This piece joins a servo motor's stator to the machine and carries the front bearing. All heights are in mm from the stator's front shoulder, towards the machine.

- Stator: 158 js6 spigot, 5 long; a 2.5 pin at radius 77.5, 180°, stops it turning. The body behind is 165 across.
- Machine: flat face at 60; bore for a 114.3 pilot, 4 deep; four M8 on a 200 circle, at 45°.
- Ball bearing 72 x 17, from 34 to 51, held both ways. The shaft's circlip turns next to it, from 51 to 52.5, 44.2 across its lugs.
- Rotary seal 52 x 7, from 54.5 to 61.5; its lip side needs 48 clear.
- Four 1/4-20 bolts on a 179 circle from -55°, heads seated at 54.5 on 12.7 x 0.8 washers, 11.1 across flats; the heads must stay below the machine face.
- End turns reach 21.6, between radii 47 and 70.
- Loads: 1,252 N radial at the bearing, 30 N m to the machine.
- IP54, 95 °C, 400 a year.

The machine's pilot, the bearing and the stator must be concentric, so all three are turned on one casting. A356 in sand suits 400 a year and needs only a pattern; the barrel has 1° of draft and the inner walls 2°.

The M8 circle is wider than the stator, but only at four corners. A 168 mm square flange with R20 corners reaches 110.5 mm there, 6 mm beyond the holes. It is 17.5 mm thick.

The bearing hub is 90 mm across, 9 mm thick round the seat, and begins at 26 mm, clear of the end turns. A shoulder at 51 mm stops the bearing one way; a groove 75 mm across takes a circlip for the other.

Each bolt head sits in a notch 5.5 mm deep, open to the flange's side so that a cutter can sweep through. The pilot stands 3 mm high, short of the bottom of its bore.

The model, in CadQuery:

```python
"""Front bell."""

import math
import cadquery as cq

LEAD_IN = 0.5
STATOR_D = 165
REGISTER_D, REGISTER_L = 158, 5  # spigots and registers are a location fit, H7/js6
CLOCK_PIN_D = 2.5
CLOCK_PIN_L = 12
CLOCK_PIN_R = 77.5
CLOCK_PIN_ANGLE = 180
CLOCK_PIN_UP = 3
STATOR_SEAT_DEPTH = REGISTER_L + 0.5
ROOM_DRAFT, CAST_FILLET = 2, 3
BELL_L, BELL_DRAFT, BELL_BLEND = 60, 1, 5
FLANGE_SIDE, FLANGE_T, FLANGE_CORNER, FLANGE_EDGE = 168, 17.5, 20, 1.5
MOUNT_CIRCLE, MOUNT_HOLE = 200, 9
PILOT_D, PILOT_L = 114.3, 3  # 4 1/2 inch pilot
BELL_ROOM_D, BELL_ROOM_TO, FRONT_HUB_D, FRONT_HUB_FROM = 148, 48, 90, 26
FRONT_SEAT_TO, CLIP_ROOM_D, CLIP_ROOM_L, SEAL_LIP_D, SEAL_DEPTH = 51, 64, 1, 48, 8.5
TIE_CIRCLE, TIE_ANGLE = 179, -55
TIE_HOLE = 7
RECESS_W, RECESS_DEPTH, RECESS_SLOPE = 16, 5.5, 30  # a notch for each head, open to the flange's side
FRONT_BEARING = (35, 72, 17)
SEAL_OD = 52
BORE_GROOVE_D, BORE_GROOVE_W, BORE_CLIP_T, BORE_CLIP_PLAY = 75, 2.65, 2.5, 0.15  # DIN 472; a spring washer behind the motor's rear bearing pushes the shaft, and this bearing with it, to the shoulder, and so takes up the play
BORE_GROOVE_AT = FRONT_SEAT_TO - FRONT_BEARING[2] - BORE_CLIP_PLAY - BORE_CLIP_T


def polar(r, angle):
    return r * math.cos(math.radians(angle)), r * math.sin(math.radians(angle))


def tan(angle):
    return math.tan(math.radians(angle))


TIE_SPOTS = [polar(TIE_CIRCLE / 2, TIE_ANGLE + 90 * k) for k in range(4)]
MOUNT_SPOTS = [polar(MOUNT_CIRCLE / 2, 45 + 90 * k) for k in range(4)]
CLOCK_SPOT = polar(CLOCK_PIN_R, CLOCK_PIN_ANGLE)


def bell_outside(low, high):
    """The cast flange between two heights, with the barrel blended into it and cut off flush by its sides."""
    under, shy = BELL_L - FLANGE_T, (BELL_L - low) * tan(BELL_DRAFT)
    neck = STATOR_D / 2 + under * tan(BELL_DRAFT)
    outline = (
        cq.Sketch()
        .rect(FLANGE_SIDE - 2 * shy, FLANGE_SIDE - 2 * shy)
        .vertices()
        .fillet(FLANGE_CORNER - shy)
    )
    sides = (
        cq.Workplane("XY", origin=(0, 0, low))
        .placeSketch(outline)
        .extrude(high - low, taper=-BELL_DRAFT)
    )
    below = cq.Workplane("XY", origin=(0, 0, low)).box(
        2 * FLANGE_SIDE, 2 * FLANGE_SIDE, under - low, centered=(True, True, False)
    )
    flange = sides.cut(below).faces("<Z").edges().fillet(FLANGE_EDGE)

    # The blend turns outward by 78 degrees from the barrel's side
    start = (neck - BELL_BLEND * tan(BELL_DRAFT), under - BELL_BLEND)
    dx, dz = polar(BELL_BLEND, -BELL_DRAFT)
    center = (start[0] + dx, start[1] + dz)
    middle, end = [
        (center[0] + x, center[1] + z)
        for x, z in (polar(BELL_BLEND, 180 - BELL_DRAFT - turn) for turn in (39, 78))
    ]
    barrel = (
        cq.Workplane("XZ")
        .moveTo(0, low)
        .lineTo(STATOR_D / 2 + low * tan(BELL_DRAFT), low)
        .lineTo(*start)
        .threePointArc(middle, end)
        .lineTo(neck + 3 * BELL_BLEND, under + 2)
        .lineTo(0, under + 2)
        .close()
        .revolve(360, (0, 0), (0, 1))
    )
    return flange.union(barrel).intersect(sides)


def bell_winding_room():
    """The cast hollow round the front hub, from the outer wall inward."""
    room, hub = BELL_ROOM_D / 2, FRONT_HUB_D / 2
    return [
        (room, STATOR_SEAT_DEPTH), (room - (BELL_ROOM_TO - STATOR_SEAT_DEPTH) * tan(ROOM_DRAFT), BELL_ROOM_TO),
        (hub + (BELL_ROOM_TO - FRONT_HUB_FROM) * tan(ROOM_DRAFT), BELL_ROOM_TO), (hub, FRONT_HUB_FROM),
    ]


c, top, seat, register = LEAD_IN, BELL_L + PILOT_L, FRONT_BEARING[1] / 2, REGISTER_D / 2
bell = bell_outside(0, BELL_L).faces("<Z").edges().chamfer(c)

notch = (
    cq.Workplane("XY", origin=(TIE_SPOTS[0][0], TIE_SPOTS[0][1] - RECESS_W / 2, BELL_L - RECESS_DEPTH))
    .slot2D(2 * RECESS_W, RECESS_W, 90)
    .extrude(RECESS_DEPTH, taper=-RECESS_SLOPE)
)
for k in range(len(TIE_SPOTS)):
    bell = bell.cut(notch.rotate((0, 0, 0), (0, 0, 1), 90 * k))

# The flange's rim is broken all round, and through the notches
bell = (
    bell.faces()
    .filter(lambda face: abs(face.normalAt().z) < tan(2 * BELL_DRAFT))
    .edges()
    .filter(lambda edge: BELL_L - RECESS_DEPTH - c < edge.Center().z < BELL_L + c)
    .chamfer(c)
)

pilot = cq.Workplane("XY", origin=(0, 0, BELL_L)).circle(PILOT_D / 2).extrude(PILOT_L)
bell = bell.union(pilot).faces(">Z").edges().chamfer(c)

# Stator register, room for the end turns, bearing seat and seal seat
inside = [
    (0, 0), (register + c, 0), (register, c), (register, STATOR_SEAT_DEPTH), *bell_winding_room(),
    (seat + 2 * c, FRONT_HUB_FROM), (seat, FRONT_HUB_FROM + 2 * c), (seat, FRONT_SEAT_TO),
    (CLIP_ROOM_D / 2, FRONT_SEAT_TO), (CLIP_ROOM_D / 2, FRONT_SEAT_TO + CLIP_ROOM_L), (SEAL_LIP_D / 2, FRONT_SEAT_TO + CLIP_ROOM_L),
    (SEAL_LIP_D / 2, top - SEAL_DEPTH), (SEAL_OD / 2, top - SEAL_DEPTH), (SEAL_OD / 2, top - 2 * c), (SEAL_OD / 2 + c, top), (0, top),
]
hollow = (
    cq.Workplane("XZ")
    .polyline(inside)
    .close()
    .revolve(360, (0, 0), (0, 1))
    .edges("%CIRCLE")
    .filter(lambda edge: abs(edge.Center().z - BELL_ROOM_TO) < 0.01)
    .fillet(2 * CAST_FILLET)
)
groove = (
    cq.Workplane("XY", origin=(0, 0, BORE_GROOVE_AT))
    .circle(BORE_GROOVE_D / 2)
    .extrude(BORE_GROOVE_W)  # for the bore circlip
)
clock_hole = (
    cq.Workplane("XY", origin=(*CLOCK_SPOT, STATOR_SEAT_DEPTH))
    .circle(CLOCK_PIN_D / 2)
    .extrude(CLOCK_PIN_L - CLOCK_PIN_UP)
)
bell = bell.cut(hollow).cut(groove).cut(clock_hole)

bell = (
    bell.copyWorkplane(cq.Workplane("XY", origin=(0, 0, BELL_L)))
    .pushPoints(TIE_SPOTS)
    .hole(TIE_HOLE, FLANGE_T + BELL_BLEND)
    .pushPoints(MOUNT_SPOTS)
    .hole(MOUNT_HOLE, FLANGE_T + BELL_BLEND)
    .edges("%CIRCLE")
    .filter(lambda edge: abs(edge.radius() - MOUNT_HOLE / 2) < 0.001)
    .chamfer(c)
)

result = bell
```
